- Main plate of a quadcopter: it clamps four arms from above and carries the electronics.
- Datum: hub centre, x forward, y left.
- M3 arm screws at (±5, ±7) and (±17.5, ±23). Each arm pries up with about 74 N at its outer screw.
- M3 standoffs at (76, ±10.5), (±29, ±14.5) and (-72, ±10.5).
- Two boards with M3 holes at 30.5 mm, centred at x = 0 and x = -50.
- Two slots for a 15 mm strap, 17 x 2 mm, centred at (-50, ±13).
- Two upright camera cheeks, 2 mm thick, inner faces 28.08 mm apart. Each has a tab at x = 45 to 48 that enters 2.7 mm further back and slides forward to a stop. A hook on each passes down ahead of x = 57.5 and grips the underside from x = 64.5.
- Propeller circles of 76.2 mm radius about (±93.7, ±93.7) stay clear of the nose and tail in plan.
- Outdoor use, in flight, low cost; 300 a year.

I rout this from 2 mm carbon-epoxy laminate, of about 50 GPa and 600 MPa, and let the load draw the outline. Phenolic laminate is cheaper, but it has only about a fifth of that stiffness and strength, so no plate that flies is cut from it. It widens to 59 mm over the arm roots, where the arms pry upward, and stays near 40 mm at the nose, clear of the propeller circles.

The cheeks locate in two slots, 2.3 mm wide, whose inner faces are 27.9 mm apart. Most of the spare width is outside, so a thick sheet still enters and the inner faces do the centring. The slots end square at x = 48, with small reliefs, and the tabs stop there. Ahead of them a window, 11 x 32.5 mm, lets the hooks through; its front edge is what they grip.

That window leaves two rails, under 4 mm wide at the narrowest, to hold the nose. Outside the rear board's holes there is only 1.15 mm. I accept both to keep the plate narrow. The edges are chamfered by 0.4 mm on both faces, and 5 mm vents lie between the holes.

The model, in CadQuery:

```python
"""Lower deck."""

import math
import cadquery as cq

PLATE_T = 2
PLATE_CHAMFER = 0.4
M3_CLEAR = 3.2
PLAY = 0.1  # of a tab in its slot; sheet is picked within 0.1
RELIEF_R = 0.85
ARM_SCREWS = [(5, 7), (17.5, 23)]
NOSE_POST, MID_POST, TAIL_POST = (76, 10.5), (29, 14.5), (-72, 10.5)
BOARD_PITCH = 30.5
REAR_BOARD_X = -50
NOTCH_HALF, NOTCH_X = 7, -60
NOSE = [(72, 0, 7), (82, 11.5, 3.8), (69, 18.4, 6), (62, 20.5, 20)]
TAIL = [(-81.4, NOTCH_HALF, 3.5), (NOTCH_X, NOTCH_HALF, 6.5)]
LOWER_SIDE = [(49.5, 20.5, 3), (47, 19.5, 3), (42.5, 19.5, 2), (40, 21.2, 2), (37.5, 19.5, 2), (28.5, 19.5, 3), (17.7, 30.4, 3),
              (7, 21.5, 12), (-7, 21.5, 12), (-17.7, 30.4, 3), (-30, 18, 3), (-68.5, 18, 3)]
VENT_D, VENT_PITCH = 5, 8
VENT_ROW = VENT_PITCH * math.sin(math.radians(60))
REAR_VENTS = [(-6, 0), (-5, 0), (-4, 0), (-3, 0), (-2, 0), (-5.5, 1), (-4.5, 1), (-3.5, 1), (-2.5, 1)]  # pitches, rows
LOWER_VENTS = [(3, 0), (4, 0), (5, 0), (4.5, 1)]
STRAP_W = 2
REAR_SLOT = 17
LOWER_SLOT_Y = 13
WINDOW_REAR, WINDOW_FRONT = 53.5, 64.5  # in the lower deck
CAMERA_W = 28  # standard 28 mm mount on two M2 side screws: a 19 mm FPV camera in its adaptor, tilting 15 to 45 degrees
CHEEK_Y = (CAMERA_W + PLATE_T) / 2
CHEEK_ROOM = 0.25  # outside each cheek, for a thick sheet and the 0.04 by which its inner face stands out from CAMERA_W / 2; the slots' inner faces locate the pair
HOOK_SLIDE = 2.7
CHEEK_TAB = (45, 48)  # from, to; it butts forward in its slot, and the deck above, on the standoffs, keeps it there


def both_sides(points):
    return [(x, side * y) for x, y in points for side in ((1, -1) if y else (1,))]


def four_ways(points):
    return both_sides([(way * x, y) for x, y in points for way in (1, -1)])


def mirrored(half):
    """A whole outline from its left half."""
    return half + [(x, -y, r) for x, y, r in reversed(half) if y]


def profile(corners):
    """A closed outline through corners (x, y, radius)."""
    points = [(x, y) for x, y, _ in corners]
    sketch = cq.Sketch().polygon(points + points[:1])
    for x, y, radius in corners:
        if radius:
            sketch.reset().vertices(cq.selectors.NearestToPointSelector((x, y, 0))).fillet(radius)
    return sketch.reset()


def vents(field):
    return both_sides([(i * VENT_PITCH, row * VENT_ROW) for i, row in REAR_VENTS + field])


END_POSTS = both_sides([NOSE_POST, TAIL_POST])
MID_POSTS = four_ways([MID_POST])
BOARD_CORNER = (BOARD_PITCH / 2, BOARD_PITCH / 2)
MAIN_BOARD = four_ways([BOARD_CORNER])
REAR_BOARD = [(x + REAR_BOARD_X, y) for x, y in MAIN_BOARD]
WINDOW_HALF = CHEEK_Y + PLATE_T / 2 + CHEEK_ROOM

tab_from, tab_to = CHEEK_TAB
slot_from, slot_w = tab_from - HOOK_SLIDE, PLAY / 2 + PLATE_T + CHEEK_ROOM
slot_y = WINDOW_HALF - slot_w / 2

window = (
    cq.Workplane("XY")
    .placeSketch(profile(mirrored([(WINDOW_FRONT, WINDOW_HALF, RELIEF_R), (WINDOW_REAR, WINDOW_HALF, RELIEF_R)])))
    .extrude(PLATE_T)
)
cheek_slot = (  # the cheeks' tabs slide forward in these
    cq.Workplane("XY")
    .moveTo(tab_to, slot_y + slot_w / 2)
    .lineTo(slot_from, slot_y + slot_w / 2)
    .threePointArc((slot_from - slot_w / 2, slot_y), (slot_from, slot_y - slot_w / 2))
    .lineTo(tab_to, slot_y - slot_w / 2)
    .close()
    .extrude(PLATE_T)
)

deck = (
    cq.Workplane("XY")
    .placeSketch(profile(mirrored(NOSE + LOWER_SIDE + TAIL)))
    .extrude(PLATE_T)
    .faces("|Z")
    .edges()
    .chamfer(PLATE_CHAMFER)
    .cut(window)
    .cut(cheek_slot)
    .cut(cheek_slot.mirror("XZ"))
    .pushPoints(both_sides([(tab_to - RELIEF_R, slot_y)]))
    .slot2D(slot_w + 2 * RELIEF_R, 2 * RELIEF_R, 90)
    .cutThruAll()
    .pushPoints(both_sides([(REAR_BOARD_X, LOWER_SLOT_Y)]))
    .slot2D(REAR_SLOT, STRAP_W)
    .cutThruAll()
    .pushPoints(vents(LOWER_VENTS))
    .circle(VENT_D / 2)
    .cutThruAll()
    .pushPoints(four_ways(ARM_SCREWS) + END_POSTS + MID_POSTS + MAIN_BOARD + REAR_BOARD)
    .circle(M3_CLEAR / 2)
    .cutThruAll()
)

result = deck
```
